An air cylinder drives a long blade that shears empty component tape, and this part joins the two. Take the cylinder's axis as datum. Its slide has four M6 threads, 12 mm deep, at ±35 mm across and ±12 mm in height. The blade is 6 mm thick, its underside lies 17.5 mm above the axis, and it has M5 threads at ±70 and ±200 mm, in a row 12.7 mm ahead of the slide's face. It cuts from both ends inward, and the outermost tapes lie 278 mm to either side of the axis. The whole moves 35 mm through an opening 670 mm wide, which reaches from 28 mm below the axis to 27 mm above. The cylinder pushes with 390 N. Tape dust is everywhere, and 1,200 are needed annually.

The blade must be backed out to its last screws, so the holder is a plain bar 460 mm long. It is sawn from 25.4 × 34.9 mm 6061 bar and drilled from two sides.

The 34.9 mm height puts its top 17.5 mm above the axis, where the blade lies. Its underside is then 10.5 mm above the opening's edge, which leaves room for the blade's screw heads.

Four 6.6 mm holes go through the depth for M6 × 35 screws into the slide. Four 5.5 mm holes go up through the height for M5 × 40 screws. These end about 5 mm into the blade and don't stand out of its top.

As the cut starts at the outermost tapes, each end carries 195 N, 243 mm from the slide's screws: 47 N m. Between the two holes there the modulus is about 2,340 mm³, so the stress is 20 MPa, even if the blade takes none of the bending.

CAD program (build123d, mm):

```python
"""Blade holder."""

from build123d import *

CYLINDER_TOP = [(x, y) for x in (-35, 35) for y in (-12, 12)]
BLADE_SCREWS = (-200, -70, 70, 200)
UP = Vector(0, 0, 1)
BACK = Vector(0, 1, 0)
CUT, ON_BASE = Mode.SUBTRACT, (Align.CENTER, Align.CENTER, Align.MIN)
CLEAR = {2.5: 2.9, 3: 3.4, 4: 4.5, 5: 5.5, 6: 6.6, 8: 9, 10: 11, 12: 13.5}
SINK = {3: 6.5, 4: 8.2, 5: 9.5, 6: 11, 8: 14.5}


def block(x, y, z, mode=Mode.ADD):
    """A box between two values on each axis."""
    with Locations((min(x), min(y), min(z))):
        Box(abs(x[1] - x[0]), abs(y[1] - y[0]), abs(z[1] - z[0]), align=Align.MIN, mode=mode)


def rods(points, way, d, length, mode=Mode.ADD):
    with Locations([Plane(origin=p, z_dir=way) for p in points]):
        Cylinder(d / 2, length, align=ON_BASE, mode=mode)


def holes(points, way, d, depth, sink=0.0, lead=0.0):
    """Holes from these points along way. A thread's size is a tapped hole; sink counterbores for a cap screw, lead chamfers the mouth."""
    points = list(points)
    rods(points, way, CLEAR[d] if sink else d, depth, CUT)
    if sink:
        rods(points, way, SINK[d], sink, CUT)
    if lead:
        with Locations([Plane(origin=p, z_dir=way) for p in points]):
            Cone(d / 2 + lead, d / 2, lead, align=ON_BASE, mode=CUT)


HOLDER_BAR = (25.4, 34.925)

w, h = HOLDER_BAR
with BuildPart() as holder:
    block((-230, 230), (-w / 2, w / 2), (-h / 2, h / 2))
    holes([(x, -w / 2, z) for x, z in CYLINDER_TOP], BACK, CLEAR[6], w)
    holes([(x, 0, -h / 2) for x in BLADE_SCREWS], UP, CLEAR[5], h)

result = holder.part
```
